- Upper pivot of a turning robot door, hung from a plate over the goods bay.
- Datum: the plate's underside; distances run down. The plate is 3 mm thick with a 10 mm hole.
- The door hangs on a flanged composite bush for a 16 mm f7 journal. It is 17 mm long overall, with the 24 mm flange at its lower end. It needs 0.5 mm of end play.
- The door's arm lies 12.5 to 16.5 mm down.
- The bay's thin ceiling lies from 20.5 to 23.5 mm down. It has a 6.6 mm hole that the pin must keep centred, and nothing may stick out below it.
- Loads: 22 N of weight, and up to 115 N sideways from a push and the gears.
- Turns 115 degrees per stroke, ungreased, above food and drink.
- 2,000 a year.

One turned pin does three jobs in line: it locates in the plate, carries the door and centres the ceiling. Stainless 303 machines well and needs no plating on the running surface or above food.

A 9.85 mm spigot, 2.5 mm long, sits in the plate's hole. Below it the journal is 15.98 mm across and 17.5 mm long, which gives the 17 mm bush its 0.5 mm of end play. A 24 mm head, 2.2 mm thick, matches the bush's flange and carries the weight.

The sideways 115 N acts about 14.5 mm below the plate, so it makes 1.7 N m. The journal's broad shoulder takes this against the plate, held by a screw in an M6 thread 16 mm deep from the top.

A 6 mm nose goes on for 3.8 mm below the head. It passes through the ceiling with 0.3 mm a side and ends flush, with a 1 mm chamfer to find the hole.

The part in CadQuery (millimetres):

```python
"""Door pin. Hangs from the top plate: its head carries the spider, and its nose steadies the bay ceiling."""

import cadquery as cq

TAP_DRILL = {3: 2.5, 4: 3.3, 5: 4.2, 6: 5}
SPIGOT, SPIGOT_L, SPIGOT_PLAY = {5: 8, 6: 10}, 2.5, 0.15  # the hole that locates a bar with this thread
END_THREAD = 16
PIVOT_D = 16
JOURNAL_D = PIVOT_D - 0.02
END_PLAY = 0.5
SPIDER_BUSH_L = 17
PIN_HEAD = (24, 2.2)
PIN_NOSE = (6, 3.8)
PIN_L = SPIDER_BUSH_L + END_PLAY

(head, head_t), (nose, nose_l) = PIN_HEAD, PIN_NOSE
pin = (
    cq.Workplane("XY")
    .circle(JOURNAL_D / 2)
    .extrude(-PIN_L)
    .faces(">Z")
    .chamfer(0.5)
    .faces(">Z")
    .workplane()
    .circle((SPIGOT[6] - SPIGOT_PLAY) / 2)
    .extrude(SPIGOT_L)
    .faces(">Z")
    .chamfer(0.5)
    .faces("<Z")
    .workplane()
    .circle(head / 2)
    .extrude(head_t)
    .faces("<Z")
    .workplane()
    .circle(nose / 2)
    .extrude(nose_l)
    .faces("<Z")
    .chamfer(1)
)
pin = pin.faces(">Z").workplane().hole(6, END_THREAD)
pin = pin.faces(">Z").workplane().hole(TAP_DRILL[6], END_THREAD + 2)

result = pin
```
